- A toy car is steered by unequal thrust at its tail. Its single nose wheel has to swivel freely and follow; this part holds that wheel.
- Datum: the floor, under the swivel axis.
- Frame: a flat pad 11 mm across, 14 mm above the floor and centred on the axis.
- Swivel pin: steel, 1.5 mm, pressed up into the frame until it bottoms. The bearing face of its 2.2 mm head is then 9.45 mm above the floor.
- Wheel: 9 mm across, tread 2.8 mm, hub 3.3 mm wide, bore 1.7 mm.
- Wheel's axle: a 1.5 x 7.5 mm headed pin with a knurled tip.
- Above 10 mm from the floor, the part must swing within a radius of 8 mm.
- Load: 0.15 N rolling; about 45 N, estimated, in a hard landing.
- No lubrication. 100,000 a year.

The fork turns dry on a steel pin and against the frame, so it is acetal, injection moulded. One slide draws the axle's hole.

The wheel trails the swivel axis by 4.5 mm, which makes it follow. In normal running only a land 3 mm across and 0.3 mm high touches the frame, so friction acts at a small radius. In a hard landing the crown tilts against the pad. The wheel's load, 4.5 mm from the axis, falls inside the pad's 5.5 mm radius, so once they touch, the pad takes it and the pin bends no further.

The swivel bore is 1.62 mm and runs through a boss 4.4 mm long, which keeps the fork upright. The boss ends 0.15 mm above the pin's head, as running play.

The cheeks are about 1.45 mm thick at the axle and 3.7 mm apart. The axle slips through 1.62 mm in one and bites in 1.42 mm in the other, so no clip is needed.

CAD program (CadQuery, mm):

```python
"""Castor fork. The nose wheel's fork; z is its king pin, and the floor is z = 0. The frame bears on the small land round the pin."""

import math
import cadquery as cq

DRAFT = 0.6
FRAME_Z = 14
WHEEL_D = 9
CASTOR_TRAIL = 4.5
LEG_W = 8.8
FORK_GAP = 3.4
AXLE_SLIP, AXLE_GRIP = 1.62, 1.42  # a pin slips through one closed hole, and its knurled tip bites in the other
CASTOR_W, CASTOR_EYE, CASTOR_NOSE = 6.6, 2, 2  # over the cheeks; round the axle; ahead of the king pin
CASTOR_HUB_Z = 9.6
CASTOR_CROWN_T = 1.2
CASTOR_LAND_D = 3
CASTOR_LAND_H = 0.3


def slope(degrees):
    return math.tan(math.radians(degrees))


def tapered(width, length, z0, z1, draft, at=(0, 0), corner=0.0):
    """A block of width x length at z0 that narrows toward z1."""
    less = 2 * abs(z1 - z0) * slope(draft)
    ends = []
    for z, w, l in ((z0, width, length), (z1, width - less, length - less)):
        end = cq.Sketch().rect(w, l)
        if corner:
            end = end.vertices().fillet(corner).reset()
        ends.append(end.moved(cq.Location((*at, z))))
    return cq.Workplane("XY").placeSketch(*ends).loft(ruled=True)


def axle_hole(seat):
    """Across a fork from its +x side, where the pin's head bears at seat."""
    return (
        cq.Workplane("XY")
        .polyline([
            (-LEG_W / 2 - 0.5, 0),
            (-LEG_W / 2 - 0.5, AXLE_GRIP / 2),
            (-FORK_GAP / 2 - 0.4, AXLE_GRIP / 2),
            (-FORK_GAP / 2, AXLE_SLIP / 2),
            (seat - 0.2, AXLE_SLIP / 2),
            (seat + 0.1, AXLE_SLIP / 2 + 0.2),
            (seat + 0.1, 0),
        ])
        .close()
        .revolve(360, (0, 0), (1, 0))
        .translate((0, 0, WHEEL_D / 2))
    )


def king_hole():
    return (
        cq.Workplane("XY", origin=(0, 0, CASTOR_HUB_Z))
        .circle(AXLE_SLIP / 2)
        .extrude(FRAME_Z - CASTOR_HUB_Z)
    )


def castor_axle_hole():
    return axle_hole(CASTOR_W / 2).translate((0, -CASTOR_TRAIL, 0))


crown, axle = FRAME_Z - CASTOR_LAND_H, (-CASTOR_TRAIL, WHEEL_D / 2)
length, rear = CASTOR_TRAIL + CASTOR_EYE + CASTOR_NOSE + 0.4, axle[0] - CASTOR_EYE

side = (
    cq.Workplane("YZ")
    .polyline([
        (rear - 1, crown),
        (rear - 1, axle[1] - 0.5),
        (rear + 0.8, axle[1] - CASTOR_EYE),
        (axle[0] + CASTOR_EYE * 0.6, axle[1] - CASTOR_EYE),
        (CASTOR_NOSE + 1, CASTOR_HUB_Z + 0.5),
        (CASTOR_NOSE + 1, crown),
    ])
    .close()
    .extrude(CASTOR_W, both=True)
)

# the hub, with the land on top
hub = (
    cq.Workplane("XZ")
    .polyline([
        (0, CASTOR_HUB_Z),
        (FORK_GAP / 2 + 0.2, CASTOR_HUB_Z),
        (FORK_GAP / 2 + 0.3, crown),
        (CASTOR_LAND_D / 2 + 0.1, crown),
        (CASTOR_LAND_D / 2 - 0.1, FRAME_Z),
        (0, FRAME_Z),
    ])
    .close()
    .revolve(360, (0, 0), (0, 1))
)

result = (
    tapered(CASTOR_W + 0.3, length, crown, axle[1] - CASTOR_EYE - 1, 1, at=(0, CASTOR_NOSE + 0.2 - length / 2), corner=1.2)
    .intersect(side)
    .cut(tapered(FORK_GAP + 0.35, 3 * length, 1, crown - CASTOR_CROWN_T, DRAFT))
    .union(hub)
    .cut(king_hole())
    .cut(castor_axle_hole())
)
```
